We have a 12 mm chromed tube that slides in a larger one to set a stand's height, and the gap between them needs filling.

Datum is the outer tube's mouth. Its bore is 14.2 mm for 57 mm down, and with its collar the mouth is 20 mm across. Two opposite 4 mm holes go through the 0.9 mm wall, 8 mm down. In line with one of them, 21 mm down, a round shoe of 10.2 mm presses inward with 940 N to lock the height.

The inner tube must slide freely when unlocked, and lock without side play or scratches. It also pulls right out for packing, and your piece must then stay behind. A sideways stroke of 20 N can act 663 mm above the mouth, while the inner tube still reaches 60 mm below it. A bracket may come down on top of the piece. Quantity: 10,000 a year.

The piece has to slide on chrome, close under the shoe and spring open again. That calls for a slit sleeve in PA6, injection moulded. The shoe presses on it with 940 / 82 mm² = 11.5 MPa, which nylon stands.

The sleeve is 14.2 mm outside and 12.4 mm inside, leaving 0.4 mm for sliding, which the lock takes up. It is 55 mm long because the stroke's 13.3 N m has to be carried as a pair of side forces: spread over the full length, about 240 N at each end.

A lip of 18 × 1.2 mm lies on the mouth and stops it going down. Two pips, 0.6 mm high with sloping lower halves, snap into the holes and stop it coming up. To pass the bore, the sleeve must shrink by 1.2 mm across, which takes 3.8 mm of its circumference; the slit is 4 mm. A countersunk top guides the tube back in.

The part in CadQuery (millimetres):

```python
"""Guide bush. The shoe bears on its +x side. The slit, at +y, closes while the pips pass down the tube."""

import cadquery as cq

BUSH_D, BUSH_BORE, BUSH_L, BUSH_LIP_D, BUSH_LIP_T, BUSH_GAP = 14.2, 12.4, 55, 18, 1.2, 4  # one slit sleeve, which springs back to its seat
PIP_HOLE, PIP_H, PIP_DEPTH = 4, 0.6, 8  # two pips on the bush snap into the lower tube's wall

pips = (
    cq.Workplane("YZ")
    .center(0, -PIP_DEPTH)
    .circle(PIP_HOLE / 2 - 0.1)
    .extrude(BUSH_D, both=True)
)
pip_envelope = (
    cq.Workplane("YZ")  # the lower half of each pip is its lead-in
    .polyline([
        (0, 0),
        (0, -PIP_DEPTH - PIP_HOLE / 2),
        (BUSH_D / 2, -PIP_DEPTH - PIP_HOLE / 2),
        (BUSH_D / 2 + PIP_H, -PIP_DEPTH),
        (BUSH_D / 2 + PIP_H, 0),
    ])
    .close()
    .revolve(360, (0, 0), (0, 1))
)
pips = pips.intersect(pip_envelope)

lip = cq.Workplane("XY").circle(BUSH_LIP_D / 2).extrude(BUSH_LIP_T)
sleeve = (
    cq.Workplane("XY")
    .transformed(rotate=(0, 0, 90))
    .circle(BUSH_D / 2)
    .extrude(-BUSH_L)
)
slit = cq.Workplane("XY").box(BUSH_GAP, BUSH_D, 2 * BUSH_L, centered=(True, False, True))

bush = (
    lip.union(sleeve)
    .union(pips)
    .faces(">Z")
    .workplane(origin=(0, 0, 0))
    .cskHole(BUSH_BORE, BUSH_D - 0.4, 82)
    .cut(slit)
)

result = bush
```
